Dust must not escape between the fixed deck of a spindle sander and the front of its tilting table, yet the user reaches in there at every change of spindle. Heights are above the deck; "ahead" is from the spindle's axis.

- Deck: three M4 threads 122 mm ahead, at the middle and 70 mm to each side, with a steel clamping strip 14 wide.
- Table front: a steel baffle 149 mm ahead, its lower edge at 178 mm.
- The table tilts 45 degrees forward and 15 back, about a crosswise axis at 223 mm, directly over the spindle's line.
- Side plates stand 125 mm to each side. Flanges on them, just ahead of the baffle, reach in to 104 mm from the middle and down to 131 mm.
- The top must open and shut by hand, without tools.
- 1,500 a year.

The gap changes a lot. With the table 15 degrees back, the cover must span about 217 mm; at 45 degrees forward, about 110. A flat sheet would have to stretch or bulge, so this one is pleated: nine folds, 10 mm deep, in natural rubber 1.5 mm thick. Unfolded they measure 255 mm, so the rubber bends and never stretches.

The bottom is a flat lip with three 4.5 mm holes, clamped to the deck. The top is a flat tab, 18 mm high. It stands 1.5 mm off the baffle, which leaves room for a magnetic strip glued behind it, and the user simply pulls it down.

The shield is 248 mm wide, 1 mm short of each side plate. From 129 mm up it narrows to 204 mm, so that the tab passes between the flanges.

It is pressed between two pleated plates. The lip would lie along their closing direction, so the shield leans 5 degrees in the tool and the plates shut on the lip at an angle.

The part in build123d (millimetres):

```python
"""Front shield. Pleated rubber, drawn in place: its lip is screwed to the deck, its tab clings to the baffle by a magnetic strip.

Here z is the height above the floor, with the deck at 768; the spindle's axis is x = y = 0, and ahead is -y.
"""

from math import radians, tan
from build123d import *

SIDES = (1, -1)
CLEAR = {4: 4.5, 5: 5.5, 6: 6.6, 8: 9, 10: 11}  # screw: clearance hole
UP = (0, 0, 1)
CAB_Y = 183
THICK = 3
DECK_Z = 768
TABLE_Z = 995
TILT_Z = TABLE_Z - 4
SIDE_Y = 152
SIDE_FLANGE_DROP = 92
FRONT_BAFFLE_DROP = 45
BAFFLE_Y = SIDE_Y - THICK
RUBBER = 1.5
FRONT_FOLDS = 9
SHIELD_X = 124
SHIELD_TAB_X = 102
SHIELD_TOP = 962
STRIP_W = 14
STRIP_SCREW_X = (-70, 0, 70)
FRONT_STRIP_Y = -122
MAGNET_T = 1.5


def outline(plane, points):
    """A polygon on a plane; a third number rounds that corner."""
    with BuildSketch(plane) as sketch:
        turn = sum(a[0] * b[1] - b[0] * a[1] for a, b in zip(points, points[1:] + points[:1]))
        Polygon(*[p[:2] for p in (points if turn > 0 else points[::-1])], align=None)
        for u, v, *radius in points:
            if radius and radius[0] > 0:
                fillet(sketch.vertices().sort_by_distance((u, v, 0))[0], radius[0])
    return sketch.sketch


def inset(points, by, closed=True):
    """The same line moved to its left, which is inward on an anticlockwise outline."""
    moved, count = [], len(points)
    for k, (u, v, *radius) in enumerate(points):
        before = (Vector(u, v) - Vector(points[k - 1][:2])).normalized()
        after = (Vector(points[(k + 1) % count][:2]) - Vector(u, v)).normalized()
        if not closed and k in (0, count - 1):
            before = after = after if k == 0 else before
        step = (before + after) * (by / (1 + before.dot(after)))
        radius = [r - by if before.cross(after).Z > 0 else r + by for r in radius]
        moved.append((u - step.Y, v + step.X, *radius))
    return moved


def folded(plane, points, thickness):
    """The section of a bent sheet, whose metal lies to the left of the line."""
    return outline(plane, points + inset(points, thickness, closed=False)[::-1])


def block(x0, x1, y0, y1, z0, z1, mode=Mode.ADD):
    with Locations(((x0 + x1) / 2, (y0 + y1) / 2, (z0 + z1) / 2)):
        Box(abs(x1 - x0), abs(y1 - y0), abs(z1 - z0), mode=mode)


def bosses(diameter, places, way, length, draft=0, mode=Mode.ADD):
    """Round bosses that start at each place and run the given way."""
    standing = (Align.CENTER, Align.CENTER, Align.MIN)
    with Locations(*[Plane(place, z_dir=way) for place in places]):
        if draft:
            Cone(diameter / 2, diameter / 2 - length * tan(radians(draft)), length, align=standing, mode=mode)
        else:
            Cylinder(diameter / 2, length, align=standing, mode=mode)


def holes(diameter, places, way, depth):
    bosses(diameter, places, way, depth, mode=Mode.SUBTRACT)


def pleats(y_in, y_out, z0, z1, folds):
    return [(y_out if k % 2 else y_in, z0 + (z1 - z0) * k / (2 * folds)) for k in range(2 * folds + 1)]


SHIELD_SHOULDER, SHIELD_TAB_Y, SHIELD_TAB_Z = TILT_Z - SIDE_FLANGE_DROP - 2, -BAFFLE_Y - MAGNET_T - RUBBER, TILT_Z - FRONT_BAFFLE_DROP - 2
FRONT_PLEATS = [(FRONT_STRIP_Y + STRIP_W / 2, DECK_Z), *pleats(-147, -137, DECK_Z, SHIELD_TAB_Z - 3, FRONT_FOLDS)[:-1], (SHIELD_TAB_Y, SHIELD_TAB_Z), (SHIELD_TAB_Y, SHIELD_TOP)]

with BuildPart() as shield:
    extrude(folded(Plane.YZ, FRONT_PLEATS[::-1], RUBBER), SHIELD_X, both=True)
    for side in SIDES:
        block(side * SHIELD_TAB_X, side * SHIELD_X, -CAB_Y, 0, SHIELD_SHOULDER, SHIELD_TOP, Mode.SUBTRACT)
    holes(CLEAR[4], [(x, FRONT_STRIP_Y, DECK_Z) for x in STRIP_SCREW_X], UP, RUBBER)

result = shield.part
```
